A bolted joint passes straight through a hollow forearm. Without support inside, tightening would dish the tube's walls and the bolt would lose its clamp.

- Tube: 50 mm square outside, 5 mm wall, with an 18.2 mm hole through each side wall for the support.
- Steel blocks, 35 mm wide and 56 mm long, lie on both outer faces, each with a 13.5 mm bolt hole.
- Bolt: M12, class 10.9, about 55 kN of clamp.
- Air tubes of 8 and 9.5 mm pass above and below the bolt inside the tube, centred 14.5 mm from its axis.
- The part goes in from the side before the blocks close the holes.
- Two bolts per machine, so 200 a year. Dry, indoors.

The support has to reach from block to block, not just wall to wall, so it passes through both tube walls and is exactly as long as the tube is wide: 50 mm, with both ends faced.

The bolt needs a 12.5 mm bore. Outside I stop at 18 mm, because the 9.5 mm tube's edge comes within 9.75 mm of the bolt's axis. That leaves 132 mm² of steel.

Here is the trade-off: if the sleeve took the whole 55 kN, it would see about 420 MPa, more than the 355 MPa at which S355 yields. It relies on the tube's top and bottom walls, close beside the blocks' edges, to share the clamp. Its own job is to stop the side walls sinking in at the bolt. The first joint should be checked for lost preload. It is turned from bar, with 0.3 mm edges so it slides in.

The part in CadQuery (millimetres):

```python
"""Crush sleeve."""

import cadquery as cq

EDGE = 0.5  # default chamfer; this sleeve sets 0.3 below
TUBE = 50
STRAP_HOLE = 12.5
CRUSH_D = 18


def turned(points):
    """Revolves (diameter, z) points about z."""
    section = cq.Workplane("XZ").polyline([(d / 2, z) for d, z in points]).close()
    return section.revolve(360, (0, 0, 0), (0, 1, 0))


def ring_section(outside, bore, length, z=0, edge=EDGE):
    """A ring with all four edges broken."""
    top, e = z + length, edge
    return [
        (bore + 2 * e, z),
        (outside - 2 * e, z),
        (outside, z + e),
        (outside, top - e),
        (outside - 2 * e, top),
        (bore + 2 * e, top),
        (bore, top - e),
        (bore, z + e),
    ]


outside = CRUSH_D
bore = STRAP_HOLE
length = TUBE
z = 0
edge = 0.3

result = turned(ring_section(outside, bore, length, z, edge))
```
